The seat of a training machine hangs on one horizontal round tube, 64 mm across, and this part carries a seat beam on it. From the tube's axis, the underside of the beam, a 50 mm square steel tube with a 3 mm wall that crosses the round tube at right angles, lies 38 mm up. A cap, pinned to the tube, grips it from below, with its top edges 1 mm under the axis, and two M10 bolts come up through it 44 mm ahead of and behind the axis. Two of these parts share 1,500 N; with the weight at the seat's rear edge, 350 mm behind the tube, each takes 750 N and 262 N m of tilt. That makes 120 a year, for indoor use.

The tilt reaches the pinned cap through the bolts: 262 N m over 88 mm is 3 kN, little for an M10. What matters is room for the threads, so the part is 20 mm plate, laser-cut in S235 and welded under the beam.

The profile is 112 mm long and 37 mm high, with half a bore in its lower edge. That half bore has a radius of 32.2 mm, set 0.2 mm low. It therefore touches the tube exactly at the crown and clears it by 0.2 mm at the sides, so a tube at the top of its tolerance still seats. Above the crown 6 mm of steel remain.

The M10 holes are tapped from the lower edge through the whole height. Each leaves 5 mm of plate on either side, and no nuts have to be reached under the seat. The lower edge stops 1 mm above the axis, so a 2 mm gap to the cap lets the bolts clamp.

The model, in CadQuery:

```python
"""Saddle."""

import cadquery as cq

SEAT_TUBE_D = 64
BEARER_LIFT = 38
SADDLE = (112, 20)
SADDLE_PLAY = 0.4
SADDLE_BOLTS = 44
SADDLE_TAP_D = 10

seat_tube = (
    cq.Workplane("XY")
    .center(0, -SADDLE_PLAY / 2)
    .circle((SEAT_TUBE_D + SADDLE_PLAY) / 2)
    .extrude(SADDLE[1])
)

saddle = (
    cq.Workplane("XY", origin=(0, 1, 0))
    .box(SADDLE[0], BEARER_LIFT - 1, SADDLE[1], centered=(True, False, False))
    .cut(seat_tube)
    .copyWorkplane(cq.Workplane("XZ", origin=(0, 1, SADDLE[1] / 2)))
    .pushPoints([(-SADDLE_BOLTS, 0), (SADDLE_BOLTS, 0)])
    .hole(SADDLE_TAP_D)
)

result = saddle
```
